A cutting gantry runs on two floor rails made of welded box tube. This part gives each rail the true surface that its linear guide and gear rack are screwed to.

- It lies on the tube's top, two end to end on each 3,150 mm tube. 800 a year.
- Datum: the tube's middle line, measured toward its outer side, which is at 150 mm. The tube's corner has a radius of 24 mm, so its top is flat only as far as 126 mm, and the seat overhangs the rest.
- Guide: 45 mm wide, centred at 55 mm, M12 screws at 105 mm pitch.
- Rack: 29 mm square, its back at 120 mm, teeth outward, M8 screws at 175 mm pitch, 10 mm from its back.
- The pinion pushes 6.1 kN along the rack and 2.4 kN square to it, toward the guide. A gantry leg puts up to 14 kN on the guide.
- Guide and rack must stay parallel over modules of up to 6,300 mm, and the pattern must run on across every joint.

Parallelism over 6,300 mm cannot survive welding, so the seat goes on as plain S235 flat bar, 140 x 25 mm, and gets its form afterwards. Once the module is stress relieved, it is stepped along the mill's table, and the seats are milled one after another.

A land 42.5 mm wide and 3 mm high is left between 77.5 and 120 mm. It fills the gap between guide and rack exactly, so both are set against one piece of steel. The pinion's 2.4 kN presses the rack onto it, and the rack's screws need not resist that in shear.

The two tracks finish 19.5 mm thick, which has room for more than one and a half diameters of M12 thread. The length is 1,575 mm, which is fifteen guide pitches and also nine rack pitches. Every seat is therefore the same, with half a pitch at each end, and the holes carry on over the joints. The program draws only every third guide hole, five in all. The seat must be drilled and tapped for all fifteen, the first 52.5 mm from its end.

The part in FreeCAD (millimetres):

```python
"""Rail seat."""

import FreeCAD as App
import Part
from FreeCAD import Vector


def spaced(count, pitch):
    return [(k - (count - 1) / 2) * pitch for k in range(count)]


def grid(xs, ys):
    return [(x, y) for x in xs for y in ys]


WELD_STOCK, SHOULDER = 2.5, 3  # milled off a face once it is welded on; the height of the land that guide and rack are set against
X_GUIDE_WIDTH, X_GUIDE_PITCH, X_GUIDE_SCREW = 45, 315, 12  # ISO 12090 size 45; every third hole drawn
X_GEARING_SCREW, X_GEARING_SCREW_PITCH, X_GEARING_BACK = 8, 175, 10  # cut and drilled to order
SECTION = 3150
SEAT_V, SEAT_T = (10, 150), 25 - WELD_STOCK - SHOULDER
SEAT_LENGTH = SECTION / 2  # what the portal mill reaches at a time; the welded module is stepped along its table
X_GUIDE_V = 55
X_SEAT_HOLES = spaced(round(SEAT_LENGTH / X_GUIDE_PITCH), X_GUIDE_PITCH)
X_RACK_V = 120  # the rack's back
X_LAND_V = (X_GUIDE_V + X_GUIDE_WIDTH / 2, X_RACK_V)


def drill(shape, top, points, d, depth):
    return shape.cut([Part.makeCylinder(d / 2, depth, Vector(x, y, top - depth)) for x, y in points])


def cuboid(xs, ys, zs):
    return Part.makeBox(xs[1] - xs[0], ys[1] - ys[0], zs[1] - zs[0], Vector(xs[0], ys[0], zs[0]))


def span(size):
    return (-size / 2, size / 2)


def make_rail_seat():
    """Milled on the welded module, with a land between guide and rack."""
    bar = cuboid(span(SEAT_LENGTH), SEAT_V, (0, SEAT_T))
    bar = bar.fuse(cuboid(span(SEAT_LENGTH), X_LAND_V, (0, SEAT_T + SHOULDER))).removeSplitter()
    bar = drill(bar, SEAT_T, grid(X_SEAT_HOLES, [X_GUIDE_V]), X_GUIDE_SCREW, SEAT_T)
    bar = drill(bar, SEAT_T, grid(rack_holes(X_GEARING_SCREW_PITCH, SEAT_LENGTH), [X_RACK_V + X_GEARING_BACK]), X_GEARING_SCREW, SEAT_T)
    return bar


def rack_holes(screw_pitch, length):
    return spaced(round(length / screw_pitch), screw_pitch)


result = make_rail_seat()
Part.show(result)
```
